Please design the core of a compound gear that takes motion from the bottom of a servo's gear room to the top. All heights are in mm above the deck.

It turns on a fixed, hardened pin of Ø1.2. Deck and ceiling are 8.9 apart, and a 0.1 thrust shim lies at each end.

Low down it carries a separate bronze wheel, 35 teeth, module 0.3, 1.4 wide, driven by a pinion that spans 1.45 to 3.4. That wheel passes over the motor's pinion, whose top is at 1.6. The motor's pinion has a radius of 1.7 and its axis is 2.92 from ours.

High up it drives a steel wheel, 35 teeth, module 0.3, 25°, shift −0.3, between 7.35 and 8.75, at 6.6 centres and 35:9.

Torque is 0.09 N·m at most, speed up to 2,700 rpm, greased. 5,000 a year.

Nine teeth at 0.09 N·m carry about 67 N at the pitch circle, on a core with a 1.2 mm pin through it. That calls for case-hardened 16MnCr5. It is turned, reamed, hobbed, hardened and ground where the wheel sits.

The length is 8.6 mm: 8.9 less two shims and 0.1 mm of end play. From the bottom come three steps. A plain nose, 2 mm in diameter and 1.65 mm long, clears the motor's pinion by 0.2 mm at the side and lifts the wheel over it. Next is a 1.4 mm seat where the teeth are cut down to 2.95 mm, so that a broached wheel presses on and is driven by the teeth. Full teeth then run to the top, and their ends form the shoulder for the wheel.

A shift of +0.3 avoids undercut and leaves 0.45 mm between tooth root and bore. The bore is finished to 1.22 mm by lapping once the wheel is on, because pressing closes it slightly.

The model, in CadQuery:

```python
"""Second pinion, nose down. z = 0 is its lower end, 0.15 above the deck: a 0.1 shim and half the end play."""

from math import acos, cos, pi, radians, sin, tan
import cadquery as cq

MODULE = (0.3, 0.3, 0.3, 0.3, 0.4)
PINION_TEETH = (9, 9, 9, 12, 12)
PRESSURE_ANGLE, SHIFT = 25, 0.3  # the shift is plus on each pinion and minus on its wheel
ADDENDUM = (0.85, 0.85, 0.85, 0.9, 0.9)  # the pinions' tips are shortened to a land of 0.4 module
BACKLASH = (0.015, 0.015, 0.015, 0.01, 0.01)  # taken off each gear's teeth; the last two pairs are matched on a rolling tester
PIN_OF = {1: 0, 2: 2, 3: 0, 4: 1}  # each gear's pin, by its place in PIN_D
FACE = {1: 1.3, 2: 1.4, 3: 1.4, 4: 2.7, 5: 3.95}
PINION_L = {0: 1.5, 1: 3.25, 2: 8.6, 3: 5.2, 4: 6.9}
SEAT_D = {1: 2.95, 2: 2.95, 3: 3.85, 4: 5.1}  # each wheel is broached, and pressed on its pinion's shortened teeth
NOSE, NOSE_D = {1: 0, 2: 1.65, 3: 0, 4: 0}, 2  # the second pinion's plain nose lifts its wheel over the motor pinion
SHAFT_FLAT = 0.65
GEAR_BREAK = 0.08
PIN_D = (1.5, 2, 1.2)
PIN_PLAY = (0.02, 0.015, 0.02)  # the reamed bores are lapped to this once their wheels are on; no machine here laps
GEAR_BORE = (2 * SHAFT_FLAT - 0.05, *(PIN_D[pin] + PIN_PLAY[pin] for pin in PIN_OF.values()))


def half_section(points):
    """A section of (radius, z) points, to revolve about z."""
    return cq.Workplane("XZ").polyline(points).close()


def polar(r, angle):
    return r * cos(angle), r * sin(angle)


def tip_d(module, teeth, shift, addendum, thin):
    return module * (teeth + 2 * addendum + 2 * shift)


def flank(module, teeth, shift, thin, foot, tip, points=5):
    """One involute flank between two diameters, as (radius, angle from the tooth's middle)."""
    a, pitch_r = radians(PRESSURE_ANGLE), module * teeth / 2
    base_r = pitch_r * cos(a)
    at_base = (module * (pi / 2 + 2 * shift * tan(a)) - thin) / (2 * pitch_r) + tan(a) - a
    radii = [(foot + (tip - foot) * k / (points - 1)) / 2 for k in range(points)]
    rolls = [acos(min(base_r / r, 1)) for r in radii]
    return [(r, at_base - tan(roll) + roll) for r, roll in zip(radii, rolls)]


def toothed(teeth, side, root):
    """The outline of a gear with that flank and root diameter; one tooth points along +x."""
    (foot_r, foot_a), (tip_r, tip_a), pitch = side[0], side[-1], 2 * pi / teeth
    outline = cq.Workplane("XY").moveTo(*polar(foot_r, -foot_a))
    for middle in (k * pitch for k in range(teeth)):
        outline = (
            outline
            .spline([polar(r, middle - a) for r, a in side[1:]], includeCurrent=True)
            .threePointArc(polar(tip_r, middle), polar(tip_r, middle + tip_a))
            .spline([polar(r, middle + a) for r, a in side[-2::-1]], includeCurrent=True)
            .threePointArc(polar(root / 2, middle + pitch / 2), polar(foot_r, middle + pitch - foot_a))
        )
    return outline.close()


def pinion_data(k):
    return MODULE[k], PINION_TEETH[k], SHIFT, ADDENDUM[k], BACKLASH[k]


def gear_outline(module, teeth, shift, addendum, thin, beyond=0):
    """Involute teeth with rounded roots."""
    root, tip = module * (teeth - 2.5 + 2 * shift), tip_d(module, teeth, shift, addendum, thin)
    return toothed(teeth, flank(module, teeth, shift, thin, root + module / 2, tip + beyond), root)


def pinion_section(k):
    """A pinion's blank, from the wheel's end up: the nose if it has one, the wheel's seat, then the full teeth."""
    tip, length, c = tip_d(*pinion_data(k)) / 2, PINION_L[k], GEAR_BREAK
    bore = GEAR_BORE[k] / 2
    if k == 0:
        return [(bore, 0), (tip - c, 0), (tip, c), (tip, length - c), (tip - c, length), (bore, length)]
    seat, nose, shoulder = SEAT_D[k] / 2, NOSE[k], NOSE[k] + FACE[k]
    foot = [(NOSE_D / 2, 0), (NOSE_D / 2, nose), (seat - c, nose), (seat, nose + c)] if nose else [(seat - c, 0), (seat, c)]
    return [(bore, 0), *foot, (seat, shoulder), (tip, shoulder), (tip, length - c), (tip - c, length), (bore, length)]


k = 2

teeth = gear_outline(*pinion_data(k), beyond=0.01).extrude(PINION_L[k])
pinion = half_section(pinion_section(k)).revolve(360, (0, 0), (0, 1)).intersect(teeth)

result = pinion
```
